A welding machine rolls by hand along a short floor track. This part covers the concrete between the two rails, so that spilt flux can be swept out. Measure from the rear tie's centre line and the track's middle.

- The rails' inner faces are 369.6 mm either side of the middle. The rails run from 50 mm behind the datum to 1,590 mm ahead. They are 50.8 mm square tubes that stand on the floor, and their outside corners are rounded at 12.7 mm.
- Four cross ties, 63.5 mm wide, lie on the part at 0, 600.4, 939.6 and 1,160 mm.
- M12 countersunk screws pass down through 13.5 mm holes in each tie, 320 mm either side of the middle, into anchors in the floor.
- The ties may sit up to 5 mm above the floor.
- Wheels do not run on the part; people may step on it. It lies on level concrete indoors.
- 40 a year.

The concrete carries this cover over its whole area, so it needs no ribs or folded edges. I make it from 3.04 mm S235 sheet, laser-cut and painted with the track. It weighs about 29 kg.

The sheet is 739.2 mm wide, which reaches the rails' inner faces. Under the rails' rounded lower corners a groove remains along each edge, 4.5 mm wide at the sheet's top, where flux would lodge. The fitters therefore fill both grooves with sealant once the track is anchored, up to the rails' straight sides, 12.7 mm above the floor. Each corner takes 34.6 mm², which over two edges of 1,640 mm makes about 0.11 litres.

The sheet is 1,640 mm long, from 50 mm behind the rear tie to 1,590 mm ahead, and so ends flush with the rails. One that stopped at 1,445 mm would still reach under every tie, but would leave the last 145 mm of concrete between the rails bare at the front. All four ties rest on the sheet, and they are welded to it.

Eight 18 mm holes let the anchors' screws through. The ties' 13.5 mm holes mark the anchors' places: a 12 mm drill spots the floor through them, and the track is then lifted aside, because an anchor with an M12 inside thread needs a hole of about 15 mm. The larger holes below the ties allow the sheet to lie 2 mm out of place without catching the drill. Outline and holes come from one cutting program, so no drilling jig is needed.

The part in OpenSCAD (millimetres):

```openscad
// Bed. y = 0 lies 495 mm ahead of the rear tie's centre line, and y points to the rear; x = 0 is the track's middle, and z = 0 the floor.

$fn = 96;

T3 = 3.04;
T13 = 12.7;
T25 = 25.4;
RAIL = 50.8;
RAIL_X = 395;
RAIL_IN = RAIL_X - RAIL / 2;  // sealant fills the groove under the rail's rounded corner
TRAVEL = 550;
TRACK_Y = -TRAVEL / 2;
ANCHOR_X = 320;
BED_FRONT = -1095;  // flush with the rails' ends
BED_REAR = 545;
END_Y = 490;
BUFFER_H = 20;
BUFFER_TIE = END_Y - T13 - BUFFER_H - T25 / 2 - TRAVEL / 2;
TIE_Y = [-665, TRACK_Y - BUFFER_TIE, TRACK_Y + BUFFER_TIE, 495];

linear_extrude(T3)
    difference() {
        translate([-RAIL_IN, BED_FRONT])
            square([2 * RAIL_IN, BED_REAR - BED_FRONT]);
        for (x = [-ANCHOR_X, ANCHOR_X], y = TIE_Y)
            translate([x, y])
                circle(d = 18);
    }
```
